- Lies between a carbon-fibre hydrogen cylinder and the metal cradle under it, to stop the cylinder slipping and its surface chafing.
- The cylinder's radius is 91 mm. The cradle's face is flat, slopes at 45°, and lies 94 mm from the cylinder's axis.
- That face is 45 mm wide along the cylinder and over 80 mm long up the slope.
- Four pads share the load. In a 20 g knock downward, 1.2 kN falls on two cradles with two faces each. Valve and regulator hang at one end of the cylinder, so the cradle nearer to them takes two thirds: 800 / (2 × cos 45°) = 566 N on each of its pads.
- Cylinders are exchanged often, by sliding them in from above.
- −10 to 40 °C, with damp air.
- 4,800 a year.

A round cylinder on a flat face touches along a line, and bare metal there would wear the carbon fibre. A soft pad widens the line to a strip and adds grip. EPDM stands damp and cold, and at four per machine a plain rectangle, die-cut from sheet and glued on, costs little.

The thickness is the gap: 94 − 91 = 3 mm.

Up the slope the pad is 50 mm long. At its ends, 25 mm from the line of contact, the cylinder's surface has curved away by 3.5 mm. That is more than the pad's whole thickness, so even a pad squashed flat keeps the cylinder off its ends. With 1 mm of squeeze the strip is about 27 mm wide, and 566 N / (27 × 40) = 0.5 MPa.

Along the cylinder it measures 40 mm, which leaves 2.5 mm at each edge of the face for placing it by hand. The corners are rounded to 3 mm.

CAD program (OpenSCAD, mm):

```openscad
// Cradle pad.

$fn = 96;

CRADLE_W = 45;
PAD_T = 3;
PAD_L = 50;

width = PAD_L;
length = CRADLE_W - 5;
radius = 3;

linear_extrude(height = PAD_T)
    offset(r = radius)
        square([width - 2 * radius, length - 2 * radius], center = true);
```
